Two soldering irons dip into a cup to be blown clean by air. The cup needs a cover that keeps solder drops in and carries the air jet.

Datum: the cup's centre; x runs along the machine.
- The cup is 140 x 64 outside. Its lips, from x = 70 to 94 on both sides, carry the cover.
- Screw heads of 8.5 mm stand 3.5 above the lips at x = 83 on both sides and can place it.
- Irons: 11 mm thick at this level, at x = -42 and 42, moving straight down. In front of each, a 3 mm needle leans toward the tip; it crosses the cover's top 21 in front of the iron's axis.
- Air jet: M10 bulkhead thread with a nut, at the centre.
- The edge of another plate stands 42 behind the centre.
- Hot solder drops. Removed daily without tools, and not lifted by the air. 60 a year.

The cover must come off by hand yet stay down under the jets, so it is held by its own weight. A flat plate of 304, 188 x 76 x 3 mm, weighs about 0.3 kg. It also gives the bulkhead nut something stiff to clamp. Stainless steel stands the hot drops, and a laser cuts the whole part with no folding.

Two 9.5 mm holes drop over the screw heads with 0.5 mm of play all round, enough to place the slots.

Each slot is 14 mm wide, which leaves 1.5 mm on both sides of the iron. It runs from 7 mm behind the iron's axis to 27 mm in front, because the needle's front edge reaches about 23 mm. Larger openings would let more spatter out.

The jet sits in a 10.5 mm hole midway between the slots, so one fitting serves both tips. The rear edge stops 4 mm short of the plate behind.

The part in build123d (millimetres):

```python
"""Cup lid."""

import math
from build123d import *

IRON_X = (-73, 11)
CUP_W = 140
CUP_D = 64
CUP_LIP = 24
CUP_HOLES = [(-83, 0), (83, 0)]
LID_T = 3
CUT = Mode.SUBTRACT


def plane(axis, level):
    """The sketch plane square to an axis. Its points are (y, z) on x, (x, z) on y and (x, y) on z."""
    return {"x": Plane.YZ.offset(level), "y": Plane.XZ.offset(-level), "z": Plane.XY.offset(level)}[axis]


def outline(points, radius=0.0):
    """A sketch of a polygon. A point's third number rounds that corner; radius rounds the others."""
    corners = []
    for k, point in enumerate(points):
        here, r = Vector(point[:2]), point[2] if len(point) > 2 else radius
        back, on = ((Vector(points[i][:2]) - here).normalized() for i in (k - 1, (k + 1) % len(points)))
        if r:
            half = math.radians(back.get_angle(on)) / 2
            run = r / math.tan(half)
            corners.append((here + back * run, here + (back + on).normalized() * (r / math.sin(half) - r), here + on * run))
        else:
            corners.append((here,))
    edges = []
    for last, corner in zip(corners[-1:] + corners, corners):
        if (last[-1] - corner[0]).length > 1e-6:
            edges.append(Edge.make_line(last[-1], corner[0]))
        if len(corner) == 3:
            edges.append(Edge.make_three_point_arc(*corner))
    return Face(Wire(edges))


def pad(sketch, axis, a, b, at=((0, 0),), mode=Mode.ADD):
    """Extrudes a sketch from a to b along an axis, once at each point."""
    way = {"x": (1, 0, 0), "y": (0, 1, 0), "z": (0, 0, 1)}[axis]
    faces = [plane(axis, min(a, b)) * Pos(*p) * face for p in at for face in sketch.faces()]
    extrude(faces, abs(b - a), dir=way, mode=mode)


def box_sketch(w, h, r=0.0):
    return outline([(-w / 2, -h / 2), (w / 2, -h / 2), (w / 2, h / 2), (-w / 2, h / 2)], r)


def boss(d, axis, a, b, at=((0, 0),), mode=Mode.ADD):
    pad(Face(Wire.make_circle(d / 2)), axis, a, b, at, mode)


def holes(d, axis, a, b, at=((0, 0),)):
    boss(d, axis, a, b, at, CUT)


PIECES = {}
INOX = "stainless steel 304"


def listed(name, **entry):
    PIECES[name] = entry
    return lambda function: function


def made(name, material, finish, **more):
    return listed(name, folder=name.lower().replace(" ", "_"), material=material, finish=finish, **more)


@made("Cup lid", INOX, "stainless steel")
def make_cup_lid():  # with a slot for each tip and its needle
    with BuildPart() as p:
        pad(box_sketch(CUP_W + 2 * CUP_LIP, CUP_D + 12, 4), "z", -LID_T, 0)
        pad(box_sketch(14, 34, 7), "z", -LID_T, 0, [(x - sum(IRON_X) / 2, -10) for x in IRON_X], CUT)
        holes(9.5, "z", -LID_T, 0, CUP_HOLES)
        holes(10.5, "z", -LID_T, 0)
    return p.part


result = make_cup_lid()
```
